Two sliding legs of 55 mm square stainless tube carry a tilting table top. To keep the user's knees free, the cross tube between them, 40 mm square, lies 156 mm behind the legs' axes, and one arm on each leg's rear face holds it there. The tilt actuator loads the middle of the cross tube with up to 1500 N, half of it to each arm. The cross tube is about 500 mm long and is sawn to fit between the arms. A push-in plastic plug for 40 mm square tube closes each arm's rear end. Surfaces are wiped with disinfectant; 200 arms are needed a year.

Each arm is a cantilever. From the leg's rear face, 27.5 mm behind its axis, to the cross tube there are 128.5 mm, so 750 N bends it with 96 N m. The cross tube's end adds at most 1500 × 0.504 / 8 = 95 N m of twist.

A 40 × 40 mm box tube with 2 mm walls takes the bending at about 27 MPa and the twist at 16 MPa. It matches the cross tube's height, so their faces lie flush, and on the 55 mm leg it leaves 7.5 mm each side for the weld. Stainless 304 suits both the leg and the cleaning.

The arm is a plain length of 148.5 mm, sawn square, and ends flush with the cross tube's rear face.

CAD program (CadQuery, mm):

```python
"""Leg arm. Zero on the leg's axis; it runs from the leg's rear face to the cross tube."""

import cadquery as cq

TUBE_WALL = 2
TUBE_R = 3
SQUARE = 40  # tube of the arm and of the cross tube
LEG = 55
ANCHOR_Y = 156


def rounded_bar(w, h, r, length):
    return (
        cq.Workplane("XZ", origin=(0, LEG / 2, 0))
        .rect(w, h)
        .extrude(-length)
        .edges("|Y")
        .fillet(r)
    )


def box_tube(w, h, length, wall=TUBE_WALL):
    outer = rounded_bar(w, h, TUBE_R, length)
    inner = rounded_bar(w - 2 * wall, h - 2 * wall, TUBE_R - wall, length)
    return outer.cut(inner)


arm = box_tube(SQUARE, SQUARE, ANCHOR_Y + SQUARE / 2 - LEG / 2)

result = arm
```
